Design the fixed core of an outrunner motor that drives a drone's propeller with up to 2.5 N m and 82 N of upward thrust. Heights count from the top of its mounting deck, which is 2.5 thick, with a 27.04 pilot hole and four M3 screws from below on a 36 circle. Two ball bearings, 10 x 22 x 6, start at 0.5 and 16.5; a wave washer 0.8 high preloads the upper one from below. The stator, bore 27, stands from 7 to 22; its winding hangs down to 4, outside a radius of 22.9. A magnet ring of 68 bore and 72 outside turns above height 5. Three motor leads come up through the deck at a radius of 29, midway between two of the screws, in a grommet whose flange is 13 wide and stands 1.5 above the deck. Cooling air must get in to the winding beneath that ring, and spray must drain there. Yearly need: 2,400.

Bearings, stator and pilot must share one axis, so this is a turned part, in 6061-T6, which also leads heat from the winding to the deck. It is anodised against spray.

- A 26.98 spigot centres it in the deck. The stator is bonded on a 26.96 post and sits on a shoulder at height 7.
- The lower bearing is pressed into a 21.99 seat from below, against a shoulder above it. Thrust pulls the rotor up, so it lands on that shoulder.
- The upper seat is 22.01, so that ring can slide on its wave washer.
- A 44 mm boss gives the M3 threads 6.5 of depth. At full torque each screw carries 2.5 / (4 x 0.018) = 35 N.
- The flange is 3 thick and 68 across, leaving 2 under the magnet ring. Six milled notches, 16 wide and open at the rim, let air in and water out; one passes the leads.

The part in build123d (millimetres):

```python
"""Motor base. Its z = 0 lies 9 below the top of the mounting deck."""

import math
from build123d import *

DECK_Z = 9
MOTOR_PCD = 36
BEARING_D = 22
BEARING_W = 6
BEARING_Z = (9.5, 25.5)
STATOR_Z = 16
VENTS, VENT_R, VENT_W = 6, 30.2, 16  # cooling air enters by notches in the base's flange, and water leaves by them
BASE_OUTSIDE = [(13.2, 7), (13.49, 7.3), (13.49, DECK_Z), (34, DECK_Z), (34, 12), (22, 12), (22, 15.5), (15, 15.5), (15, STATOR_Z), (13.48, STATOR_Z), (13.48, 32.5), (13, 33)]
BEARING_SEAT = BEARING_D - 0.01  # M7
FLOATING_SEAT, BEARING_SPRING = BEARING_D + 0.01, (21.6, 17.5, 0.8)  # H7; a wave washer under the upper outer ring lifts the rotor, as thrust does
UPPER_SEAT = [(11.5, 33), (FLOATING_SEAT / 2, 32.5), *[(r, BEARING_Z[1] - BEARING_SPRING[2]) for r in (FLOATING_SEAT / 2, 9.75)]]
LOWER_SEAT = [(11.5, 7), (BEARING_SEAT / 2, 7.5), (BEARING_SEAT / 2, BEARING_Z[0] + BEARING_W), (9.75, BEARING_Z[0] + BEARING_W)]
UP = (Align.CENTER, Align.CENTER, Align.MIN)
CUT = Mode.SUBTRACT


def polar(r, degrees):
    return r * math.cos(math.radians(degrees)), r * math.sin(math.radians(degrees))


def ring_of(r, count, first=0):
    return [polar(r, first + 360 * k / count) for k in range(count)]


def at(point, axis=(0, 0, 1)):
    """A place whose z runs along the axis."""
    return Plane(origin=point, z_dir=axis).location


def bar(d, start, end, mode=Mode.ADD):
    """A round bar, or with CUT a hole, between two points."""
    way = Vector(end) - Vector(start)
    with Locations(at(start, way)):
        Cylinder(d / 2, way.length, align=UP, mode=mode)


def outline(points, plane=Plane.XY, radius=0):
    with BuildSketch(mode=Mode.PRIVATE) as sketch:
        with BuildLine():
            Polyline(*points, close=True)
        make_face()
        if radius:
            fillet(sketch.vertices(), radius)
    return plane * sketch.sketch


def turned(profile, axis=Axis.Z, mode=Mode.ADD):
    """A profile of (radius, z), or about X of (x, radius), turned all round."""
    revolve(outline(profile, Plane.XZ), axis, mode=mode)


MOTOR_SCREWS = ring_of(MOTOR_PCD / 2, 4, 45)


def spokes(count, start, width, z0, z1):
    """Slots that run out to the rim from round ends on that radius."""
    with BuildSketch(Plane.XY.offset(z0), mode=Mode.PRIVATE) as slots:
        with PolarLocations(start + 15, count):
            SlotCenterToCenter(30, width)
    extrude(slots.sketch, z1 - z0, mode=CUT)


with BuildPart() as base:
    turned(BASE_OUTSIDE + UPPER_SEAT + LOWER_SEAT[::-1])
    for x, y in MOTOR_SCREWS:
        bar(3, (x, y, 0), (x, y, STATOR_Z), CUT)
    spokes(VENTS, VENT_R, VENT_W, 0, STATOR_Z)

result = base.part
```
